Cross member of a low driverless vehicle that is also the floor and end walls of its rear electrical bay.

- Datum: floor under the vehicle's middle; y toward the rear.
- Welded between side webs whose inner faces are at x = ±423; a top plate lies on it at z 350.
- The bay's side walls, 8 mm plates at x = ±260, are seal-welded into it and to the top plate; each also brings down the load of a pad on the deck.
- A battery cradle is welded to its front face, y = 270, and brings up to 8.7 kN upward, as much as 5.2 kN of it at one of x ≈ ±225.
- Buffers of the running gear strike its underside, z 220.
- A well, 200 × 150 outside with 4 mm walls, is welded under it at (0, 370); modules stand up through it.
- Leads pass lengthwise at x ±290 to ±408, z 260 to 330.
- A cable entry for a 112 × 36 cut-out in the rear face: x 0, z 302.5.
- M4 screws, each with a sealing patch: computer (155 ± 49, 355), rail (−145 ± 20, 340); on the rear face, z 325, units at x −155 ± 77 and 155 ± 72.
- The bay is IP54. 100 a year.

One folded channel does all three jobs: floor, two walls and beam. It is 8 mm S235, laser cut and bent with a 12 mm inner radius, 200 wide, 130 high and 846 long. Folding leaves no seam to seal between the bay's floor and its end walls. The floor opening starts 9 mm from the bends and the windows 15 mm, too near for 8 mm sheet to fold cleanly, so their cut-outs stay held by tabs in the blank and are cut free after folding.

The windows for the leads, 126 × 80 with R12 corners, are the weak places. They leave 35 mm of leg below and 15 mm above. If the front leg's lower strip alone took the heavier side, 5.2 kN × 63 mm over 8 × 35²/6 = 1,630 mm³ would give 200 MPa, below S235's 235; the floor and top plate share it.

The floor opening is 192 × 142, the inside of the well, so the modules pass and the well's wall lands on solid sheet. The entry's cut-out is in the rear leg only. At 8 mm the sheet holds the M4 threads directly, without nuts inside a sealed bay.

CAD program (build123d, mm):

```python
"""Rear tray."""

from build123d import *

LENGTH = 1200
WIDTH = 878
DECK_Z = 370
END, SIDE = LENGTH / 2, WIDTH / 2
WALL = 6  # hull, skirt, deck and their flush inserts
WELL_T = 4
WELL_CORNER = 8
TOP_T = 10
FACING_T = 4
TRAY_T = 8
TRAY_R = 12
WEB_T = 10
TOP_Z = DECK_Z - WALL - FACING_T - TOP_T
FLOOR_Z = 220
REAR_TRAY_Y = (270, 470)
TRAY_X = SIDE - WALL - WEB_T
DUCT_WINDOW_X, WINDOW_Z, WINDOW_R = (286, 412), (255, 335), 12
BAY_WELL = (200, 150)
BAY_WELL_AT = (0, 370)
ENTRY_CUT = (112, 36)
ENTRY_Z = 302.5
ENTRY_X = {"front": (-85, 85), "rear": (0,)}
BATTERY_AT = (6, 120)
BATTERY = (436, 280, 154)
BATTERY_PLAY = 4
ISOLATOR_AT = (180, 228)
BAY_Z = FLOOR_Z + TRAY_T
REAR_DEVICES = {"Computer": ([(155, 355, 0)], (49, 0)), "Short rail": ([(-145, 340, 0)], (20, 0))}  # the 24 V fuses stand on the short rail
NOSE_DEVICES, NOSE_Z = {"Wireless client": -155, "Backup supply": 155}, 280  # sealed units on the rear bay's end wall, outside the bay
LUGS = {"Isolator": (39, 12), "Wireless client": (77, 45), "Backup supply": (72, 45)}  # a device on a wall hangs on two lugs: across, and off its middle
SIDES = (-1, 1)
DOWN = (Align.CENTER, Align.CENTER, Align.MAX)
CUT = Mode.SUBTRACT
X, Y, Z = Vector(1, 0, 0), Vector(0, 1, 0), Vector(0, 0, 1)


def at(x, y, z, up=Z, along=None):
    """A place whose own z points along up."""
    return Plane((x, y, z), x_dir=along, z_dir=up).location


def field(us, vs, r=0, mode=Mode.ADD):
    """A rectangle between two pairs of limits."""
    w, h = abs(us[1] - us[0]), abs(vs[1] - vs[0])
    with Locations((sum(us) / 2, sum(vs) / 2)):
        RectangleRounded(w, h, r, mode=mode) if r else Rectangle(w, h, mode=mode)


def drill(places, d, depth):
    with Locations(*places):
        Cylinder(d / 2, depth, align=DOWN, mode=CUT)


def folded(plane, t, r, *points):
    """The section of a sheet folded along a middle line, with inner radius r."""
    with BuildSketch(plane) as section:
        with BuildLine():
            FilletPolyline(*points, radius=r + t / 2)
        trace(line_width=t)
    return section.sketch


def plan(place):
    return place.position.X, place.position.Y


CRADLE_X = BATTERY[0] / 2 + BATTERY_PLAY + WALL
ISOLATOR = at(BATTERY_AT[0] - CRADLE_X, *ISOLATOR_AT, -X, Y)
WALL_DEVICES = {"Isolator": ISOLATOR, **{name: at(x, REAR_TRAY_Y[1], NOSE_Z, Y, -X) for name, x in NOSE_DEVICES.items()}}
LUG_HOLES = {name: [WALL_DEVICES[name] * Pos(s * dx, dy) for s in SIDES] for name, (dx, dy) in LUGS.items()}
NOSE_HOLES = [hole for name in NOSE_DEVICES for hole in LUG_HOLES[name]]


def device_points(devices):
    return [plan(Pos(x, y) * Rot(0, 0, turn) * Pos(s * dx, s * dy)) for places, (dx, dy) in devices.values() for x, y, turn in places for s in SIDES]


def level(points, z):
    return [Pos(x, y, z) for x, y in points]


def tray(ys, entries):
    """A channel across the hull: cross member, floor of an electrical bay, and roof of the wheel wells."""
    y0, y1, z = ys[0] + TRAY_T / 2, ys[1] - TRAY_T / 2, FLOOR_Z + TRAY_T / 2
    with BuildPart() as channel:
        extrude(folded(Plane.YZ, TRAY_T, TRAY_R, (y0, TOP_Z), (y0, z), (y1, z), (y1, TOP_Z)), TRAY_X, both=True)
        with BuildSketch(Plane.XZ):
            for s in SIDES:
                field([s * x for x in DUCT_WINDOW_X], WINDOW_Z, WINDOW_R)
        extrude(amount=END, both=True, mode=CUT)
        with BuildSketch(Plane.XZ.offset(-max(ys, key=abs))):
            with Locations(*[(x, ENTRY_Z) for x in entries]):
                RectangleRounded(*ENTRY_CUT, 3)
        extrude(amount=TRAY_T, both=True, mode=CUT)
    return channel.part


def well_section(size, inset):
    with BuildSketch() as section:
        RectangleRounded(size[0] - 2 * inset, size[1] - 2 * inset, WELL_CORNER - inset)
    return section.sketch


with BuildPart() as channel:
    add(tray(REAR_TRAY_Y, ENTRY_X["rear"]))
    with BuildSketch(Plane.XY.offset(FLOOR_Z)):
        with Locations(BAY_WELL_AT):
            add(well_section(BAY_WELL, WELL_T))
    extrude(amount=TRAY_T, mode=CUT)
    drill(level(device_points(REAR_DEVICES), BAY_Z) + NOSE_HOLES, 4, TRAY_T)

result = channel.part
```
